- Job: catch what is spilled from a turning sample rack, at least 1.2 L, and lift off by hand for rinsing.
- Datum: the turntable's axis, and the top of the rail that the pan rests on.
- Rail: a ring from 134 to 139 mm radius, open for 40 degrees at the rear.
- Inside the rail a drum of 122 mm radius rises through the pan.
- Below: a flat deck, 20 mm under the datum.
- Above: the rack, 240 mm in radius, its underside 40 mm over the datum.
- Behind: two flat tower fronts, 250 mm from the axis.
- Liquids: water, dilute acids, alcohols.
- Quantity: 150 a year.

Spills run off the rack's edge at 240 mm radius, so the rim must stand outside that and inside the towers at 250. I put it at 248.

PVC bears the acids and alcohols, and 2.5 mm sheet vacuum forms over a single turned tool, which suits 150 a year. The sheet is formed upside down and the middle is then routed out to 128 mm radius, 6 mm clear of the drum.

An inner ledge lies on the rail. From it the wall drops 18 mm to a floor that stays 2 mm off the deck. Up to the ledge the trough holds π x (221² - 148²) x 18 mm³, or about 1.5 L, and the sloping outer wall adds more. The rim ends 27 mm over the datum, 13 mm under the rack.

Every wall slopes, the rim's band least at about 4 degrees, so the pan leaves its tool. Corner radii of 3 to 12 mm keep the sheet from thinning and are easy to wipe.

The model, in CadQuery:

```python
"""Drip pan. z = 0 is the bench, 106 mm under the top of the rail."""

import math
import cadquery as cq

DECK_Z = 86
RAIL_R = 139
RAIL_H = 20
PAN_R, PAN_T, PAN_Z, PAN_RIM_Z, PAN_BAND_Z, PAN_FLOOR_R, PAN_HOLE_R = 248, 2.5, 88, 133, 115, 222, 128


def corners(points):
    """Each corner (x, y, radius) as the start, middle and end of its blend."""
    out = []
    for k, (x, y, radius) in enumerate(points):
        here = cq.Vector(x, y)
        if not radius:
            out.append((here, None, here))
            continue
        a, b = ((cq.Vector(*points[j][:2]) - here).normalized() for j in (k - 1, (k + 1) % len(points)))
        half = a.getAngle(b) / 2
        reach = radius / math.tan(half)
        out.append((here + a * reach, here + (a + b).normalized() * (radius / math.sin(half) - radius), here + b * reach))
    return out


def turned(points):
    """Revolves a half section of (radius, z) corners about z, starting from a sharp corner."""
    profile = cq.Workplane("XZ").moveTo(*points[0][:2])
    for start, middle, end in corners(points)[1:]:
        profile = profile.lineTo(start.x, start.y)
        if middle is not None:
            profile = profile.threePointArc(middle, end)
    return profile.close().revolve(360, (0, 0, 0), (0, 1, 0))


def pan_line(inset):
    """The pan's underside from its hole to its rim, or a line that far inside it."""
    line = [(PAN_HOLE_R, DECK_Z + RAIL_H, 0), (RAIL_R + 3, DECK_Z + RAIL_H, 3), (RAIL_R + 7, PAN_Z, 7), (PAN_FLOOR_R, PAN_Z, 12), (PAN_R - 1.2, PAN_BAND_Z, 12), (PAN_R, PAN_RIM_Z, 0)]
    ways = [(cq.Vector(*b[:2]) - cq.Vector(*a[:2])).normalized() for a, b in zip(line, line[1:])]
    out = []
    for (r, z, radius), a, b in zip(line, ways[:1] + ways, ways + ways[-1:]):
        shift = (a + b) * (inset / (1 + a.dot(b)))
        out.append((r - shift.y, z + shift.x, radius and radius - math.copysign(inset, a.cross(b).z)))
    return [*out[:-1], (out[-1][0], PAN_RIM_Z, 0)]


result = turned(pan_line(0) + pan_line(PAN_T)[::-1])
```
